- Brings one tapped turn of a transformer winding out to a bolted cable, so an electrician can choose the voltage from the front. It carries up to 58 A.
- Datum: the middle of the turn's front face. The turn is soft aluminium wire, 7.1 mm high and 5 mm thick, straight for 20.6 mm. Its neighbours lie 5.8 mm further back.
- The cable has an M6 ring lug with a palm 12 mm wide, which bears on about 130 mm². Its bolt has 17 mm washers and is tightened to 5 N m, about 4 kN.
- The next taps are 22.5 mm higher and lower, and at least 26 mm to the side. The case's cover is 109 mm ahead.
- The wire averages up to 190 °C and can't take the bolt's torque.
- Each of three coils has seven taps: 42,000 a year.

At 42,000 a year a small stamping tool pays, so this is an L stamped from 2.66 mm strip. Aluminium 6101-T6 welds to the wire, conducts well, and is firm enough for a bolted joint: under the ring lug it bears 4,000 N / 130 mm² = 31 MPa. The 20 mm width takes the 17 mm washer and gives 58 A / 53 mm² = 1.1 A/mm².

The foot hangs down over the wire. Below the bend it has 9.3 mm of flat, enough to cover the 7.1 mm wire and leave an edge for the weld. The tongue runs forward, with its contact face on top, and its bolt stands upright. The 6.6 mm hole is 21 mm out, so the washer lies on flat metal and stays 12.5 mm from the turn.

The contact end is tinned and the foot left bare for welding. Nothing here keeps the torque off the soft wire, so the bolt needs a second spanner to hold against.

The model, in FreeCAD:

```python
"""Tap terminal. Welded by its foot to a lifted turn of the primary. The turn is soft, so the bolt is tightened between two spanners.
Origin: at its back, level with its contact face, which lies 14 mm above the middle of the turn's front face."""

import math

import FreeCAD as App
import Part
from FreeCAD import Vector

CLEAR = {6: 6.6, 8: 9, 10: 11, 12: 13.5}  # holes for bolts
TAB_W, TAB_T, TAB_R, TAB_END = 20, 2.66, 7, 10  # tap terminals; TAB_END: from the hole to the tip
TAB_CORNER = 4
TAP_FOOT = 19
TAP_REACH = 21


def bent_section(foot, length, t, r, x):
    """Section of sheet t thick, bent to the inside radius r, in the plane at x."""
    c = -(r + t)  # centre of the bend, in y and z
    mid_outer = c + (r + t) * math.sqrt(0.5)
    mid_inner = c + r * math.sqrt(0.5)
    outer = Part.Arc(Vector(x, 0, c), Vector(x, mid_outer, mid_outer), Vector(x, c, 0))
    inner = Part.Arc(Vector(x, c, -t), Vector(x, mid_inner, mid_inner), Vector(x, -t, c))
    edges = [
        Part.LineSegment(Vector(x, 0, -foot), Vector(x, 0, c)).toShape(),
        outer.toShape(),
        Part.LineSegment(Vector(x, c, 0), Vector(x, -length, 0)).toShape(),
        Part.LineSegment(Vector(x, -length, 0), Vector(x, -length, -t)).toShape(),
        Part.LineSegment(Vector(x, -length, -t), Vector(x, c, -t)).toShape(),
        inner.toShape(),
        Part.LineSegment(Vector(x, -t, c), Vector(x, -t, -foot)).toShape(),
        Part.LineSegment(Vector(x, -t, -foot), Vector(x, 0, -foot)).toShape(),
    ]
    return Part.Face(Part.Wire(edges))


tip = TAP_REACH + TAB_END

tap = bent_section(TAP_FOOT, tip, TAB_T, TAB_R, -TAB_W / 2).extrude(Vector(TAB_W, 0, 0))
corners = [
    e for e in tap.Edges
    if abs(e.CenterOfMass.y + tip) < 0.01 and abs(abs(e.CenterOfMass.x) - TAB_W / 2) < 0.01
]
tap = tap.makeFillet(TAB_CORNER, corners)
tap = tap.cut(Part.makeCylinder(CLEAR[6] / 2, TAB_T + 2, Vector(0, -TAP_REACH, -TAB_T - 1)))

result = tap
Part.show(result)
```
